Carries a push-on vacuum nozzle and slides in the end of a turning shaft, so that the nozzle gives when it meets a board. Heights from the shaft's lower end; minus is below.

- Shaft: 3.5 mm ground bore, 17 mm deep. A spring, 3.1 mm across, presses down at 14 mm with 1.6 to 3 N.
- A fixed 1 mm pin crosses the bore at 12 mm. It must turn the holder and allow 1.5 mm of upward travel. It may lie slightly off the axis.
- Nozzle: 4 mm bore from -1.6 to its floor at -9.4 mm. Three 2 mm balls in it press inward with 3 N each at -3.9 mm; an O-ring, 4 x 1 mm, sits at -6.5 mm. It goes on at any angle, by hand, with up to 30 N either way.
- The nozzle's tip, at -17.4 mm, must stay within 0.1 mm of the axis.
- Air flows through to a 1 mm tip; no seal is provided in the shaft.
- Millions of strokes a year; replaceable. 400 a year for new heads.

Balls, pin and bore all rub on this piece, so it is 100Cr6: turned and slotted soft, then hardened. Plunger and peg are ground in one holding and run true to each other. Both have 0.01 mm of play, which lets the tip move about 0.038 mm. The plunger's close fit is also its air seal.

The peg is 3.99 mm across with a ring groove 3.1 mm at its root. Groove and nose have 20 degree flanks, flat enough that the balls ride over by hand. The groove lies 0.15 mm above the balls, so they pull the nozzle up against the peg's end.

The pin runs in a slot through both walls. In one wall it is 1.03 mm wide and 2.5 mm long, which turns and stops the holder. The other is 0.15 mm larger all round, so a pin off the axis doesn't push the plunger aside. The 2 mm bore widens to 2.5 mm around the pin and leaves 2.5 mm² for air, three times the tip's area.

CAD program (build123d, mm):

```python
"""Nozzle holder. Hardened against the detent balls. The shaft's lower end is at z = -34.6."""

from math import radians, tan
from build123d import *

FIT = 0.03  # clearance of the pin in its slot, added to the slot's width
CLOSE_FIT = 0.01  # clearance of the holder's two ground fits, taken off the holder; together they keep the tip within 0.04 mm of the axis
SMALL_LEAD_IN = 0.2
AIR_BORE = 2
SHAFT_FOOT_Z = -34.6
NOSE_L = 0.6
CUSHION_TRAVEL, PLUNGER_D, PLUNGER_L = 1.5, 3.5, 14  # the close fit of the plunger is also its seal
PLUNGER_TOP_Z = SHAFT_FOOT_Z + PLUNGER_L
KEY_PIN_D = 1
KEY_PIN_Z = PLUNGER_TOP_Z - 2
KEY_RELIEF = 0.15  # round the slot in one wall: the other alone bears on the pin, so a pin that lies off the axis can't wedge the plunger
BYPASS_D, BYPASS_L = 2.5, 5  # the air passes on both sides of the pin, through three times the area of the tip's bore
PEG_D, PEG_FOOT_Z, PEG_TOP_Z = 4, -44, SHAFT_FOOT_Z - CUSHION_TRAVEL - 0.1  # the holder's end, which the nozzle is pushed onto
DETENT_Z = -38.5
DETENT_ROOT_D, DETENT_FLANK = 3.1, 20  # of the peg's ring groove and of the holder's nose: too flat to wedge a ball, even dry
DRILL_POINT = 118
DETENT_DRAW = 0.15  # the groove lies this much above the balls, which so draw the nozzle onto the holder's end


def half_section(*points):
    """The half section of a round piece, from (diameter, z) corners."""
    with BuildSketch(Plane.XZ) as section:
        with BuildLine():
            Polyline(*[(d / 2, z) for d, z in points], close=True)
        make_face()
    return section.sketch


def point_length(d):
    """How far a drill's point runs ahead of its full diameter."""
    return d / 2 / tan(radians(DRILL_POINT / 2))


def drilled(d, length):
    """The half section of a drilled hole, with its point at the origin."""
    return half_section((0, 0), (d, point_length(d)), (d, length), (0, length))


FLANK_L = (PEG_D - CLOSE_FIT - DETENT_ROOT_D) / 2 / tan(radians(DETENT_FLANK))
RING_GROOVE_Z = DETENT_Z + DETENT_DRAW
HOLDER_PEG = [(DETENT_ROOT_D, PEG_FOOT_Z), (PEG_D - CLOSE_FIT, PEG_FOOT_Z + FLANK_L), (PEG_D - CLOSE_FIT, RING_GROOVE_Z - FLANK_L),
              (DETENT_ROOT_D, RING_GROOVE_Z), (PEG_D - CLOSE_FIT, RING_GROOVE_Z + FLANK_L), (PEG_D - CLOSE_FIT, PEG_TOP_Z)]
HOLDER_PLUNGER = [(PLUNGER_D - CLOSE_FIT - 2 * SMALL_LEAD_IN, PLUNGER_TOP_Z), (PLUNGER_D - CLOSE_FIT, PLUNGER_TOP_Z - NOSE_L), (PLUNGER_D - CLOSE_FIT, PEG_TOP_Z)]
KEY_SLOT_W, KEY_SLOT_L, KEY_SLOT_Z = KEY_PIN_D + FIT, KEY_PIN_D + CUSHION_TRAVEL, KEY_PIN_Z - CUSHION_TRAVEL / 2

with BuildPart() as holder:
    revolve(half_section((AIR_BORE, PEG_FOOT_Z), *HOLDER_PEG, *HOLDER_PLUNGER[::-1], (AIR_BORE, PLUNGER_TOP_Z)), Axis.Z)
    revolve(Pos(0, 0, PLUNGER_TOP_Z - BYPASS_L - point_length(BYPASS_D)) * drilled(BYPASS_D, PLUNGER_L), Axis.Z, mode=Mode.SUBTRACT)
    for way, relief in ((-1, 0), (1, KEY_RELIEF)):  # the wall that keys, and the wall that clears the pin
        with BuildSketch(Plane.YZ):
            with Locations((0, KEY_SLOT_Z)):
                SlotOverall(KEY_SLOT_L + 2 * relief, KEY_SLOT_W + 2 * relief, rotation=90)
        extrude(amount=way * PLUNGER_D, mode=Mode.SUBTRACT)

result = holder.part
```
